A 1,780 mm fan sucks about 30 m³/s, by estimate, out of the engine room and pushes it through the radiator. People service the engine just in front of it, so its inlet needs a guard that hardly holds up the air.

Everything is measured from the fan's axis. The guard is screwed to a flange 1,890 mm outside and 1,810 mm inside, with eight M8 threads on 1,856 mm, the first at 22.5° from level. The blades turn about 120 mm behind it; at that distance the safety rule allows slots up to 20 mm wide. The fan's hub, 500 mm across, turns only 68 mm behind it, and the drive turns in the guard's own eye. Hands must be kept from both. The belt guard ends 5 mm in front of this guard and covers its middle to a radius of at least 300 mm; outside it, this guard must keep fingers from the hub as well as from the blades. The fan may run only with both guards on.

The fan's drive, 216 mm across, passes through the middle. It moves with the engine on rubber mounts, so keep 20 mm clear of it. It cannot be taken off to fit the guard, which must therefore come in two like pieces from the sides, 120 pieces a year. An upright stiffening tube, 20 mm wide and 1,680 mm long, stands on each piece 288 mm from the axis.

Each piece is half a disc of 5 mm S235, cut by laser in one go. The cut edge lies 1 mm off the middle, so the two halves close round the drive with 2 mm between them. At 944 x 1,890 mm a half fits a 1,000 x 2,000 mm sheet.

The slots are 18 mm wide, under the 20 mm allowed, at 24 mm pitch. They are up to 200 mm long in tiers of 220 mm, so the 6 mm bars are tied together by 20 mm cross strips. Away from the edges 18 / 24 x 200 / 220 = 68% of the sheet is open.

Near the hub the slots as drawn miss the safety rule. Just above the belt guard they are open at 300 mm radius, 50 mm outside the hub's rim and 68 mm in front of it: √(50² + 68²) = 84 mm away, not 120 mm. Before any guard is cut, the program must leave a plain ring between 300 and 350 mm radius. From its outer edge the hub is √(100² + 68²) = 121 mm away, and the ring costs only about 4% of the open area.

One column of slots is left out at 288 mm. That leaves a plain strip 30 mm wide, on which the 20 mm stiffening tube can be welded.

The eye has a radius of 128 mm, 20 mm more than the drive. The slots end at 870 to 903 mm radius, close to the blade tips, and leave a solid rim of at least 41 mm for four 9 mm screw holes.

The part in FreeCAD (millimetres):

```python
"""Fan guard. One of two halves: upright slots in eight tiers."""

import math

import FreeCAD as App
import Part
from FreeCAD import Vector


def row(first, pitch, count):
    return [first + k * pitch for k in range(count)]


def grid(us, vs):
    return [(u, v) for u in us for v in vs]


def polar(radius, angle):
    return radius * math.cos(math.radians(angle)), radius * math.sin(math.radians(angle))


def bolt_circle(diameter, count, start=None):
    """Points on a circle, astride the centre lines unless start is given."""
    return [polar(diameter / 2, a) for a in row(180 / count if start is None else start, 360 / count, count)]


SIDES = (-1, 1)  # below and above the axis
CLEAR = {5: 5.5, 6: 6.6, 8: 9, 10: 11, 12: 13.5, 16: 17.5, 20: 22, 24: 26}
FAN_SPACER_D = 216
FAN_D = 1780
GUARD_D = 1890
GUARD_THICK = 5
GUARD_SCREWS, GUARD_SLOT, GUARD_PITCH = bolt_circle(1856, 8), (18, 200), (24, 220)  # ISO 13857: slots up to 20 stand 120 from the blades
GUARD_RIB_Y = 12 * GUARD_PITCH[0]
GUARD_EYE_GAP = 20


def holes(points, diameter, depth):
    return [Part.makeCylinder(diameter / 2, depth, Vector(0, y, z), Vector(1, 0, 0)) for y, z in points]


(wide, long), (pitch, tier), eye, rim = GUARD_SLOT, GUARD_PITCH, FAN_SPACER_D / 2 + GUARD_EYE_GAP, FAN_D / 2 + 5

# Half ring, its straight edges at y = 1
edge = 1
outer_z = math.sqrt((GUARD_D / 2) ** 2 - edge ** 2)
inner_z = math.sqrt(eye ** 2 - edge ** 2)
outer_low, outer_high = Vector(0, edge, -outer_z), Vector(0, edge, outer_z)
inner_low, inner_high = Vector(0, edge, -inner_z), Vector(0, edge, inner_z)
outline = Part.Wire([
    Part.Arc(outer_low, Vector(0, GUARD_D / 2, 0), outer_high).toShape(),
    Part.LineSegment(outer_high, inner_high).toShape(),
    Part.Arc(inner_high, Vector(0, eye, 0), inner_low).toShape(),
    Part.LineSegment(inner_low, outer_low).toShape(),
])
plate = Part.Face(outline).extrude(Vector(GUARD_THICK, 0, 0))

openings = []
for y, z in grid(row(pitch, pitch, 36), row(tier / 2, tier, 4)):
    low, high = max(z - long / 2, round(max((eye + 25) ** 2 - y * y, 0) ** 0.5)), min(z + long / 2, round((rim ** 2 - y * y) ** 0.5))
    if high - low > wide and y != GUARD_RIB_Y:
        for side in SIDES:
            corner = Vector(0, y - wide / 2, min(side * low, side * high))
            openings.append(Part.makeBox(GUARD_THICK, wide, high - low, corner))

result = plate.cut(openings + holes(GUARD_SCREWS, CLEAR[8], GUARD_THICK))
Part.show(result)
```
